- Holds a bow lamp below a crossbar and lets its dip be set.
- Origin: the lamp's swivel axis, level and across the vehicle.
- Crossbar: aluminium, with a vertical front face 35 mm behind the origin. The face runs from 79 to 129 mm above it.
- Lamp side: a spacer post of 20 mm diameter bears on the inboard face, clamped by an M8 screw along the swivel axis.
- The lamp's centre is 78 mm inboard of that face. It weighs 0.8 kg; count 16 N at launch.
- The lamp is set by hand and must then stay put.
- Exposed to sea water and ropes.
- Yearly need: 12.

The lamp hangs well below the bar, so a flat plate on edge is the simplest link. It is laser-cut from 10 mm 6061-T6 and welded to the bar's front face over 45 mm of its 50 mm height.

The lamp's side offset bends the plate: 16 N × 78 mm = 1.25 N m. At the bar's lower edge the plate is about 39 mm wide, with a modulus of 645 mm³, so the stress is only 2 MPa. The thickness serves stiffness and a firm clamp under the screw head.

A 9 mm hole at the origin takes the M8 screw. Around it the plate reaches 24 mm forward and down, more than the post's 10 mm radius. Above that the front edge slopes back toward the bar, where the width isn't needed. Corners of 20 mm radius, and 8 mm at the top, give ropes less to catch on.

The model, in OpenSCAD:

```openscad
// Lamp ear, drawn lying flat: x points back to the bar, y up, and z along the swivel axis.

$fn = 96;
eps = 0.01;

CLEAR_8 = 9;
PIPE = 48.3;
LOOP_H = 676;
LOW = PIPE / 2;
TOP = LOW + LOOP_H;
PLATE = 8;
FLAT_W = 50;
GUARD = 25;
SOCKET_D = 32;
GUARD_Z = TOP + PIPE / 2 + SOCKET_D / 2;
ANGLE_W = 35;
SONAR_BAR_Y = -1068;
SONAR_BAR_Z = GUARD_Z + GUARD / 2 + ANGLE_W;
BOW_LAMP_PIVOT = [-1111, 709];
CHEEK_T = 10;

back = SONAR_BAR_Y - PLATE - BOW_LAMP_PIVOT[0];
top = SONAR_BAR_Z + FLAT_W - 5 - BOW_LAMP_PIVOT[1];

function xy(p) = [p[0], p[1]];
function unit(v) = v / norm(v);

// The arc that rounds corner p, between its neighbours a and b, to radius r.
function rounded(a, p, b, r) =
    let (
        u = unit(a - p),
        v = unit(b - p),
        centre = p + r * (u + v) / cross(v, u),
        start = atan2(u[0], -u[1]),
        turn = 180 - acos(u * v),
        n = ceil($fn * turn / 360)
    )
    [for (i = [0:n]) centre + r * [cos(start + turn * i / n), sin(start + turn * i / n)]];

// A convex polygon, counterclockwise; the third number rounds that corner, 0 leaves it sharp.
module outline(points) {
    n = len(points);
    polygon([
        for (i = [0:n - 1])
            let (p = points[i], a = points[(i + n - 1) % n], b = points[(i + 1) % n])
            each p[2] > 0 ? rounded(xy(a), xy(p), xy(b), p[2]) : [xy(p)]
    ]);
}

difference() {
    linear_extrude(CHEEK_T)
        outline([
            [-24, -24, 20],
            [back, -24, 20],
            [back, top, 0],
            [back - 22, top, 8],
            [-24, 24, 20]
        ]);
    translate([0, 0, -eps])
        cylinder(d = CLEAR_8, h = CHEEK_T + 2 * eps);
}
```
